In a quadcopter motor's rotor, this ring carries the magnetic flux between fourteen magnets, each 4.4 mm wide and 0.26 g, and holds them against flying out at up to 49,100 rpm. Heights count from the motor's foot: the magnets stand from 6.8 to 14.3 mm with an outer diameter of 24.56 mm, while the aluminium bell round the ring is 28 mm across and has a 26.4 mm bore that is open below at 6.8 mm and ends at a shoulder at 13.5 mm. Motor leads pass beneath, so the ring stays above 4 mm; the rotor also needs a place for a dab of balancing putty that speed cannot throw off, grass may be damp, and 8,000 rings are needed yearly.

Flux needs iron, so the ring is turned from mild steel. Flange and mouth are painted against rust; the faces toward bell and magnets stay free of paint, which would fill their 0.02 mm gaps, and are coated all over with the epoxy instead. Magnets and bell leave a wall of 0.88 mm. Half a magnet's width, 2.2 mm, feeds each way into it, so the steel saturates and some flux leaks outside; there is no room for more.

Strength is ample. At 49,100 rpm the ring's own spin gives about 34 MPa and the magnets 31 MPa, together 65 of S235's 235 MPa.

The outside is 26.36 mm, a slip fit for epoxy, so the ring does not stretch the thin bell. A flange 27.8 mm across stops against the bell's lower edge and sets the height, with 0.05 mm left at the shoulder above.

Below the magnets the bore opens to 25.8 mm. Putty laid in this mouth is pressed outward against steel when the rotor spins.

The model, in CadQuery:

```python
"""Flux ring."""

import cadquery as cq

STATOR_Z = 6.8
BELL_D = 28
BELL_BORE = 26.4
COMB_Z = 13.5
RING_BORE, RING_MOUTH, RING_FOOT, RING_TOP = 24.6, 25.8, 4.8, COMB_Z - 0.05
RING_SEAT = BELL_BORE - 0.04  # a slip fit: the epoxy holds the flux ring, and keeps water from between steel and aluminium


def turned(profile):
    """A solid of revolution about Z from (radius, z) corners."""
    return cq.Workplane("XZ").polyline(profile).close().revolve(360, (0, 0), (0, 1))


seat = RING_SEAT / 2
ring = turned([
    (RING_BORE / 2, STATOR_Z - 0.2),
    (RING_MOUTH / 2, STATOR_Z - 0.8),
    (RING_MOUTH / 2, RING_FOOT),
    (BELL_D / 2 - 0.7, RING_FOOT),
    (BELL_D / 2 - 0.1, RING_FOOT + 1.2),
    (BELL_D / 2 - 0.1, STATOR_Z),
    (seat, STATOR_Z),
    (seat, RING_TOP - 0.3),
    (seat - 0.3, RING_TOP),
    (RING_BORE / 2, RING_TOP),
])

result = ring
```
